This part separates suction from pressure in a self-priming booster pump for clean, cold water and leads the water into the first impeller; 20,000 are needed a year. Measured from the end of the stage stack toward the suction, it meets the 130 mm stack on a spigot 123.6 mm across and 1.5 mm high with a 2.8 mm notch, clears a turning 40 mm impeller neck that projects 0.7 mm, seals in the casing's 155 mm bore, and rests on a 45 degree shoulder that begins at 9.9 mm. A 22 mm fill boss, centred at 29 mm and ending 67.5 mm above the shaft, must keep it from turning, a drain boss lies at 40 mm, up to 5.8 bar acts across it, and during priming water must return low down to the eye past a 7.5 mm wide spring leaf, fixed 22 mm from the opening it shuts.

The pump's whole pressure pushes this part toward the suction: 0.58 × π/4 × 155² = 11 kN. The stack presses at about 63 mm radius and the shoulder answers at 74. Over that lever a 3 mm plate needs help, so a 26 mm high hoop and radial ribs tie it to a skirt with a 45 degree edge. The skirt also carries an O-ring, squeezed from 3 to 2.4 mm in the bore.

Priming water enters a 4.5 mm hole at the bottom. A hood turns it inward onto the tip of a heart-shaped wall, which leads it round both sides to the eye. The ribs stand every 15 degrees, but I leave out the lowest: it would stand in the hood's passage and leave the water only two slits of 0.5 × 5 mm, together 5 mm² against the hole's 16. Without it the opening is 3.2 × 5 = 16 mm², and the hood's side walls, 2.8 mm thick, tie the hoop to the skirt there. Two small pins keep the leaf over the hole, and two prongs straddle the fill boss.

I mould it in PP-GF30, since hood, walls and ribs all draw along the shaft in one piece. The cores of hole and hood overlap by 5 mm, so the opening between them needs no slide.

The part in FreeCAD (millimetres):

```python
"""Inlet flange. Parts suction from pressure. A hood turns the priming water from the return hole inward, onto the tip of a heart that leads it round both sides to the eye.
z = 0 lies 1.5 mm past the end of the stage stack; z points toward the suction and y up."""

import math
import FreeCAD as App
import Part
from FreeCAD import Vector

SHEET = 1.5
CASING_R = 79
SHOULDER_X = 157.5
BOSS_D = 22
STAGES = 5
STAGE_L = 25
STACK_X = 22
STAGE_R = 65
STAGE_WALL = 3
SPIGOT = 1.5
NECK_R = 20
WEAR_R = 24.5
LEAF_W = 7.5
LEAF_SPAN = 22
LEAF_R = 70.2
STACK_END = STACK_X + STAGES * STAGE_L
Z = Vector(0, 0, 1)


def pos(x, y):
    return App.Placement(Vector(x, y, 0), App.Rotation())


def turned(*corners, at=App.Placement()):
    """Revolves a half section of (r, z) corners."""
    points = [Vector(r, 0, z) for r, z in corners]
    face = Part.Face(Part.makePolygon(points + points[:1]))
    return face.revolve(Vector(0, 0, 0), Z, 360).transformed(at.toMatrix())


def prism(outline, sizes, z0, z1, draft=0.0, at=App.Placement()):
    """Lofts an outline from z0 to z1, narrowing by the draft."""
    foot = outline(*sizes)
    tip = outline(*sizes, inset=abs(z1 - z0) * math.tan(math.radians(draft)))
    foot.translate(Vector(0, 0, z0))
    tip.translate(Vector(0, 0, z1))
    return Part.makeLoft([foot, tip], True, True).transformed(at.toMatrix())


def peg(d, z0, z1, draft=0.0, at=App.Placement()):
    """A round boss or hole, d across at z0, narrowing by the draft toward z1."""
    tip = d / 2 - abs(z1 - z0) * math.tan(math.radians(draft))
    return turned((0, z0), (d / 2, z0), (tip, z1), (0, z1), at=at)


def rounded(length, width, radius=0.0, inset=0.0):
    """A rectangle with round corners."""
    x, y = length / 2 - inset, width / 2 - inset
    if not radius:
        return Part.makePolygon([Vector(x, y, 0), Vector(-x, y, 0), Vector(-x, -y, 0), Vector(x, -y, 0), Vector(x, y, 0)])
    r = radius - inset
    arcs = [Part.makeCircle(r, Vector(i * (x - r), j * (y - r), 0), Z, a, a + 90)
            for i, j, a in ((1, 1, 0), (-1, 1, 90), (-1, -1, 180), (1, -1, 270))]
    edges = []
    for k in range(4):
        start = arcs[k].Vertexes[-1].Point
        end = arcs[(k + 1) % 4].Vertexes[0].Point
        edges += [arcs[k], Part.LineSegment(start, end).toShape()]
    return Part.Wire(edges)


def polar(r, degrees):
    return Vector(r * math.cos(math.radians(degrees)), r * math.sin(math.radians(degrees)), 0)


def vane(thickness, *spots, inset=0.0):
    """A curved blade through three (r, degrees) spots."""
    a, b, c = [polar(*s) for s in spots]
    centre = Part.Circle(a, b, c).Center
    h = thickness / 2 - inset
    turn = 1 if (b - a).cross(c - b).z > 0 else -1
    outward = [(p - centre).normalize() for p in (a, b, c)]
    outer = [p + u * h for p, u in zip((a, b, c), outward)]
    inner = [p - u * h for p, u in zip((a, b, c), outward)]
    start = a - Z.cross(outward[0]) * (turn * h)
    end = c + Z.cross(outward[2]) * (turn * h)
    arcs = [Part.Arc(outer[0], outer[1], outer[2]), Part.Arc(outer[2], end, inner[2]),
            Part.Arc(inner[2], inner[1], inner[0]), Part.Arc(inner[0], start, outer[0])]
    return Part.Wire([arc.toShape() for arc in arcs])


RETURN_HOLE = (4.5, 0, 8, 1)  # across, from, to, draft
LEAF_SEAT = App.Placement(Vector(0, 0, 0), App.Rotation(Z, -9)) * pos(-LEAF_SPAN / 2, -math.sqrt(LEAF_R ** 2 - LEAF_SPAN ** 2 / 4))

bore = CASING_R - SHEET
cone = SHOULDER_X - SHEET * math.tan(math.pi / 8) - STACK_END - SPIGOT  # where the casing's 45 degree shoulder begins
plate = turned((NECK_R + 1, -SPIGOT), (WEAR_R + 1, -SPIGOT), (WEAR_R + 1, 0), (STAGE_R - STAGE_WALL, 0), (STAGE_R - STAGE_WALL, -SPIGOT), (STAGE_R - 0.5, -SPIGOT),
               (STAGE_R - 0.5, 0), (bore - 0.2, 0), (bore - 0.25, 3), (bore - 2.35, 3), (bore - 2.45, cone + 2.45), (bore - 4, cone + 4),
               (bore - 4.9, cone + 4), (bore - 5, 3), (NECK_R + 1.1, 3))
parts = [prism(rounded, (3.5, 2.5), 0, -SPIGOT, at=pos(STAGE_R - STAGE_WALL - 0.25, 0))]
for side in (1, -1):
    parts.append(prism(vane, (2.5, (55, -90 + 0.5 * side), (48, -90 + 50 * side), (48, -90 + 105 * side)), 3, 33, 0.6))
    parts.append(prism(rounded, (2.6, 14), 3, 26, 0.6, at=pos(side * (BOSS_D / 2 + 1.4), 61.5)))  # a fork round the fill boss keys the stack
parts.append(prism(vane, (2.5, (40, 195), (28, 270), (40, 345)), 3, 33, 0.6))
# hoop and ribs lead the stack's 11 kN into the casing's shoulder
hoop = turned((STAGE_R - 3, 3), (STAGE_R, 3), (STAGE_R - 0.3, 29), (STAGE_R - 2.7, 29))
parts.append(hoop.cut(prism(rounded, (44, 30), 30, 22, 3, at=pos(0, STAGE_R))))
parts.append(prism(rounded, (11, 9.6, 1), 3, 12.2, 1, at=pos(0, -68.2)))
parts.append(prism(rounded, (10, 7.6, 2), 3, 26, 0.6, at=pos(0, -67.2)))
for part in parts:
    plate = plate.fuse(part)
plate = plate.removeSplitter()
plate = plate.cut(prism(rounded, (5.4, 10, 1), 30, 3, 0.6, at=pos(0, 6.2 - LEAF_R)))

rib = prism(rounded, (9.4, 2.5), 3, 12, 1, at=pos(68.5, 0))
parts = [rib.rotated(Vector(0, 0, 0), Z, k * 360 / 24) for k in range(24) if k != 18]  # the lowest would choke the hood's passage
for side in (1, -1):
    parts.append(peg(1.6, 0, -1.3, at=LEAF_SEAT * pos(8, side * (LEAF_W / 2 + 1))))  # keep the leaf over its hole
parts.append(peg(6.5, 3, 8.5, 1, at=LEAF_SEAT))
plate = plate.multiFuse(parts).removeSplitter()
plate = plate.cut(peg(1.7, 0, 7, at=LEAF_SEAT))
plate = plate.cut(peg(*RETURN_HOLE, at=pos(0, -LEAF_R)))

result = plate.removeSplitter()
Part.show(result)
```
